A small air cylinder lifts a robot's head by 15 mm at 50 mm/s. This part closes the rod end of the cylinder, and guides and seals the rod.

Requirements, with heights from the shoulder in the barrel on which the part rests:
- Below the shoulder the barrel's bore is 14 mm; above it the seat is 19 mm.
- A retaining ring for a 19 mm bore holds the part down at +5.
- The lower face stands at -6. It carries a glued 1 mm bumper, 7 × 11, against which the piston stops.
- The rod is 6 mm, f7, and chromed. It is coupled so that it brings little side load.
- Air is at 0.7 MPa at most, which pushes the part against its ring with about 88 N.
- It must be possible to fit and remove it by hand.
- Yearly need: 300.

Two seals and a rod guide must share one axis, so this is a turned part. The spigot, rod hole, bush seat and both seal grooves are cut in one chucking. Aluminium 6061 is enough for 88 N on a flange 5 mm thick.

The spigot is 13.96 mm, which slips into the 14 mm bore by hand. The flange is 18.9 mm and fills the height up to the ring.

Both O-ring grooves lie at the same height, 2.5 mm from the lower face, because the bush's seat takes all the length above 5 mm. The outer one has a root of 11.6 mm, which squeezes a 1.5 mm cord by 20%. The inner one is 8.6 mm across and squeezes its cord by 13%, which keeps rod friction lower. That leaves 1.5 mm of metal between the grooves.

Above them is a seat 8 mm across and 6 mm deep for a bought bush. The bush guides the rod, so the metal itself is bored to 6.3 mm and stays clear.

The model, in OpenSCAD:

```openscad
// Rod gland. Its origin is in its lower face, 6 mm below the shoulder in the barrel.

$fn = 96;

SLIP = 0.04;  // comes off a spigot that is put in by hand
EDGE = 0.4;   // broken edges
SEAL_GAP = 1.3;
SEAL_W = 2;
GLAND_D = 14;
GLAND_SPIGOT = 6;
GLAND_FLANGE = 19;
GLAND_H = 11;
GLAND_ROOT = 11.6;
GLAND_SEAL_AT = 2.5;
ROD_D = 6;
ROD_BUSH_D = 8;
ROD_BUSH_L = 6;
eps = 0.01;

// Half section of a turned shape, from [diameter, height] corners.
module turned(steps) {
    polygon([for (s = steps) [s[0] / 2, s[1]]]);
}

// Half section of a bore with a lead-in, for a bearing, a bush or a spigot, going down from z = 0.
module socket(d, depth) {
    turned([
        [0, eps], [d + 2 * EDGE, eps], [d + 2 * EDGE, 0],
        [d, -EDGE], [d, -depth], [0, -depth]
    ]);
}

// Half section of a ring groove, going up from z = 0.
module groove(inner, outer, width) {
    turned([[inner, 0], [outer, 0], [outer, width], [inner, width]]);
}

d = GLAND_D - SLIP;
flange = GLAND_FLANGE - 0.1;
clear = ROD_D + 0.3;

module gland() {
    rotate_extrude()
        difference() {
            turned([
                [clear, 0], [d - 0.6, 0], [d, 0.3], [d, GLAND_SPIGOT],
                [flange, GLAND_SPIGOT], [flange, GLAND_H], [clear, GLAND_H]
            ]);
            translate([0, GLAND_H])
                socket(ROD_BUSH_D, ROD_BUSH_L);
            translate([0, GLAND_SEAL_AT - SEAL_W / 2]) {
                groove(GLAND_ROOT, GLAND_D, SEAL_W);
                groove(ROD_D, ROD_D + 2 * SEAL_GAP, SEAL_W);
            }
        }
}

gland();
```
